Design a yoke for the vertical hinge joints of a lift arm; each arm has two, so 300 a year. Datum is the hinge axis at mid-height, x to the rear.

Two deck plates, 160 wide, are welded in with their outer faces 139 above and below. The yoke's back is welded to the structure at x = 117: at the first joint a box section 200 wide, at the second the forearm's front end, centred on the datum. The forearm, 50 wide and 100 high, turns about the first joint's axis and must swing 105 degrees to each side of straight ahead. A grommet for five hoses needs 26 mm in the back, 30 to the far side and 72 down; a rubber sleeve needs 13.4 mm, 26 to the near side and 50 down. A cover is held by M6 screws from both sides, at x = 50, 114 up and down.

The hinge brings 2.4 kN down and 1.9 kN m in any direction.

One bent channel replaces three welded plates and leaves no weld in the corners, where the moment passes from the decks to the back. I cut it by laser from 8 mm S235 and bend it with a 10 mm inside radius, larger than the thickness. It is 176 wide outside and 278 high, so the decks fit between the cheeks.

The forearm shapes the cheeks. At 105 degrees its rear edge crosses a cheek's outer face at 88 x tan 15 + 25 / cos 15 = 49 behind the axis. The cheeks are therefore cut back to x = 54 over the middle 142 mm. Above and below that they run forward to x = 13, to hold the decks along their sides. The opening flares to 172 at its mouth.

The cover's screws are tapped straight into the cheeks, where 8 mm gives enough thread. Both openings in the back are in every yoke, so that one part serves both joints. At the brief's 50 down, the sleeve's hole would reach 2.7 mm under the lower near corner of the forearm's end at the second joint and break the weld there for 9 mm. I therefore cut it 64 below the datum, which leaves 9 mm between hole and forearm for the weld. The pin that its sleeve holds must follow before any yoke is cut, so I ask that pin's designer to move it 14 mm down.

CAD program (build123d, mm):

```python
"""Yoke. A bent channel whose cheeks are cut back for the forearm's swing."""

from build123d import *

ELBOW_AHEAD = 167
HOSE_HOLE = 26  # takes a rubber bush
ARM_NOTCH = 13.4
BOX = (200, 100, 6)  # the box section behind the first joint's yoke: width, depth, wall
YOKE_HALF, YOKE_WIDTH, YOKE_T, YOKE_BEND = 139, 176, 8, 10
YOKE_BACK = ELBOW_AHEAD - BOX[1] / 2
CHEEK_TIP, CHEEK_ROOT, CHEEK_MOUTH, CHEEK_THROAT = 13, 54, 86, 71
COVER_SCREWS = (50, 114)
YOKE_HOSE_HOLE = (30, -72)  # y, z
SWIVEL_ARM = (-26, -64)  # y, z; clear of the weld round the forearm's end
ON_FACE = (Align.CENTER, Align.CENTER, Align.MIN)
FAR = (0, 1, 0)
FRONT = (-1, 0, 0)
SIDES = (-1, 1)


def drill(places, way, d, depth):
    """Holes from each place along way."""
    with Locations(*[Plane(p, z_dir=way) for p in places]):
        Cylinder(d / 2, depth, align=ON_FACE, mode=Mode.SUBTRACT)


YOKE_INSIDE = YOKE_WIDTH / 2 - YOKE_T

with BuildPart() as yoke:
    with BuildSketch() as section:
        with Locations((YOKE_BACK / 2 - YOKE_HALF, 0)):
            RectangleRounded(YOKE_BACK + 2 * YOKE_HALF, YOKE_WIDTH, YOKE_BEND + YOKE_T)
            RectangleRounded(YOKE_BACK + 2 * YOKE_HALF - 2 * YOKE_T, 2 * YOKE_INSIDE, YOKE_BEND, mode=Mode.SUBTRACT)
        split(bisect_by=Plane.YZ.offset(CHEEK_TIP))
    extrude(amount=YOKE_HALF, both=True)
    with BuildSketch(Plane.XZ):
        Polygon((CHEEK_TIP, -CHEEK_MOUTH), (CHEEK_ROOT, -CHEEK_THROAT), (CHEEK_ROOT, CHEEK_THROAT), (CHEEK_TIP, CHEEK_MOUTH), align=None)
    extrude(amount=YOKE_WIDTH, both=True, mode=Mode.SUBTRACT)
    drill([(COVER_SCREWS[0], -YOKE_WIDTH / 2, end * COVER_SCREWS[1]) for end in SIDES], FAR, 6, YOKE_WIDTH)
    drill([(YOKE_BACK, *YOKE_HOSE_HOLE)], FRONT, HOSE_HOLE, YOKE_T)
    drill([(YOKE_BACK, *SWIVEL_ARM)], FRONT, ARM_NOTCH, YOKE_T)

result = yoke.part
```
